A camera gimbal has two like motor joints. This part closes the rear of each, carries its second bearing and is the face by which the joint is mounted. Heights count along the axis from the joint's output end.

- Housing: 74 mm outside, ends at 32 mm, bore 60.05 mm, four M3 threads on a 67 mm circle, at 45° to x and y.
- Bearing 6803 (17 × 26 × 5 mm), front face at 30.5 mm, bonded; a wave washer behind it works at 0.5 mm.
- Mounting face at 37 mm: four M3 screws at x = ±8.5, y = ±22 mm, and two 3 mm dowels at (−9, −14) and (9, 14).
- Encoder head on the inner side, at 30.5 mm: two M2 screws at (17, ±5).
- Motor and encoder leads pass at (0, 24.5) in a bush of 8 mm.
- Cables also run through the shaft's middle.
- Worst load, in a 2 g landing: 60 N and 6 N m.
- 100 a year.

The bearing must run true to the housing, so spigot and bearing seat are turned in one chucking from 6061 bar. The spigot is 60 mm, enters the 60.05 mm bore by 1.5 mm and sets the alignment; the screws only clamp.

The seat is 26.02 mm, a slip fit that leaves room for retaining compound. It is 5.5 mm deep: 5 for the bearing and 0.5 for the squeezed washer, which rests on a 1 mm lip. The lip's 22 mm opening lets the cables out.

The flange is 3 mm thick and ends at 35 mm. Only a 60 mm centre reaches the mounting face at 37 mm, so the button heads of the housing screws, 1.65 mm high, stay below it. That centre is 6.5 mm thick, which gives the M3 mounting threads two diameters. The 6 N m pull on the screws 44 mm apart with about 70 N each. Dowel holes are 2.98 mm, for a press fit.

The part in CadQuery (millimetres):

```python
"""Joint cover."""

import math
import cadquery as cq

CLEAR = {2: 2.4, 2.5: 2.9, 3: 3.4, 4: 4.5}
DOWEL_GRIP = 0.02
DOWEL_D = 3
DOWEL_TIGHT = DOWEL_D - DOWEL_GRIP
JOINT_D = 74
JOINT_L = 37
HOUSING_TO = 32
COVER_IN = 30.5
COVER_STEP = 35
STATOR_D = 60
JOINT_PCD = 67
JOINT_MOUNTS = (17, 44)
JOINT_LEAD_Y = 24.5
JOINT_DOWELS = [(-9, -14), (9, 14)]
HEAD_SCREWS = [(17, -5), (17, 5)]
PRELOAD_T = 0.5
JOINT_LEAD_D = 8


def polar(r, angle):
    return r * math.cos(math.radians(angle)), r * math.sin(math.radians(angle))


def bolt_circle(d, count, first=45):
    return [polar(d / 2, first + k * 360 / count) for k in range(count)]


def corners(w, h):
    return [(x * w / 2, y * h / 2) for x in (-1, 1) for y in (-1, 1)]


def disc(d, low, high):
    """A disc about z with both rims chamfered."""
    return (
        cq.Workplane("XY", origin=(0, 0, low))
        .circle(d / 2)
        .extrude(high - low)
        .edges("%CIRCLE")
        .chamfer(0.4)
    )


JOINT_SCREWS = bolt_circle(JOINT_PCD, 4)

cover = disc(JOINT_D, HOUSING_TO, COVER_STEP).union(disc(STATOR_D, COVER_IN, JOINT_L))

# Bearing seat, open toward the joint
cover = (
    cover.faces("<Z")
    .workplane(origin=(0, 0, COVER_IN))
    .cboreHole(22, 26.02, 5 + PRELOAD_T)
    .faces("<Z")
    .edges(cq.selectors.RadiusNthSelector(0))
    .chamfer(0.4)
)

cover = (
    cover.copyWorkplane(cq.Workplane("XY", origin=(0, 0, JOINT_L)))
    .pushPoints(JOINT_SCREWS)
    .hole(CLEAR[3])
    .pushPoints(JOINT_DOWELS)
    .hole(DOWEL_TIGHT)
    .pushPoints(corners(*JOINT_MOUNTS))
    .hole(3)
    .pushPoints([(0, JOINT_LEAD_Y)])
    .hole(JOINT_LEAD_D)
    .pushPoints(HEAD_SCREWS)
    .hole(2)
)

result = cover
```
